A 4 mm cable harness runs lengthwise through a rectangular aluminium tube, 9 × 17 mm inside and 66 long, in the frame of a rain-proof walking aid. We need one plug design that serves two places in that tube, 20,000 pieces a year.

Distances are from the tube's outer end.
- Place one is at 18 mm, against the end of a bonded spigot that has an open cable way. Water coming through that way must go no further. The tube's 9 mm bottom wall has a 1.8 mm hole there, 21 mm from the end and 2.5 mm off centre, which the plug must also shut.
- Place two is the inner end, at 66 mm. Here the harness bends away into a rolling loop, and the tube's sawn edge must not cut it.

The harness sits in the middle. There is no load beyond its tugging.

Both places want something soft that fills the tube and grips the cable, so I mould it in TPU, which flexes with the harness and can be bonded in.

The block is 16.96 × 8.96 mm at its wide end, 0.02 mm clear of the tube on each side, with 0.6 degrees of draft. It is 5 mm thick. Placed against the spigot it covers 18 to 23 mm, and so closes the hole at 21. The bore is 3.6 mm, which presses the harness by 0.2 mm all round. A bore of the harness's own 4 mm would have no squeeze: it wouldn't grip the harness, and at place one water could creep through along the jacket.

Solid ends beside the bore would be thick lumps that sink as they cool. Two pockets, 3.5 mm deep, leave walls of about 1.4 mm round the rim, 1.6 mm between pockets and bore, 2.7 mm beside the bore across the tube's 9 mm width, and a closed floor of 1.5 mm that keeps the water out. Everything opens one way, so the tool is a plain two-part one, parted at the wide end.

CAD program (FreeCAD, mm):

```python
"""Slide grommet; the slide is the tube. One sits behind the spigot, and one guards the edge of the tube's inner end.
x lies along the tube's 17 mm, and z points to its outer end. z = 0 is the wide end, 23 mm from the outer end at place one and 66 mm at place two."""

import math
import FreeCAD as App
import Part
from FreeCAD import Vector

DRAFT = 1
FINE_DRAFT = 0.6
HARNESS_D = 4
HARNESS_PRESS = 0.2  # all round, to grip the harness and keep water from creeping along it
SLIDE_H = 20
SLIDE_D = 12
SLIDE_WALL = 1.5
GROMMET_T = 5


def tan(degrees):
    return math.tan(math.radians(degrees))


def slab(x0, x1, y0, y1, radius, z):
    """A flat outline with round corners, at height z."""
    corners = [
        (x1 - radius, y0 + radius, -90),
        (x1 - radius, y1 - radius, 0),
        (x0 + radius, y1 - radius, 90),
        (x0 + radius, y0 + radius, 180),
    ]
    arcs = []
    for x, y, start in corners:
        angles = [math.radians(start + a) for a in (0, 45, 90)]
        arcs.append([Vector(x + radius * math.cos(a), y + radius * math.sin(a), z) for a in angles])
    edges = []
    for i, arc in enumerate(arcs):
        edges.append(Part.Arc(*arc).toShape())
        edges.append(Part.LineSegment(arc[2], arcs[(i + 1) % 4][0]).toShape())
    return Part.Wire(edges)


def drafted(x0, x1, y0, y1, radius, z, height, draft=DRAFT):
    """A slab drawn from z, up or down, narrowing as it goes."""
    inset = abs(height) * tan(draft)
    start = slab(x0, x1, y0, y1, radius, z)
    end = slab(x0 + inset, x1 - inset, y0 + inset, y1 - inset, radius - inset, z + height)
    return Part.makeLoft([start, end], True, True)


half_d, half_h = SLIDE_D / 2 - SLIDE_WALL - 0.02, SLIDE_H / 2 - SLIDE_WALL - 0.02
grommet = drafted(-half_h, half_h, -half_d, half_d, 0.5, 0, GROMMET_T, FINE_DRAFT)
pocket = drafted(3.4, half_h - 1.4, 1.4 - half_d, half_d - 1.4, 0.8, GROMMET_T, 1.5 - GROMMET_T)
grommet = grommet.cut(pocket)
grommet = grommet.cut(pocket.mirror(Vector(0, 0, 0), Vector(1, 0, 0)))
grommet = grommet.cut(Part.makeCylinder(HARNESS_D / 2 - HARNESS_PRESS, GROMMET_T))

result = grommet
Part.show(result)
```
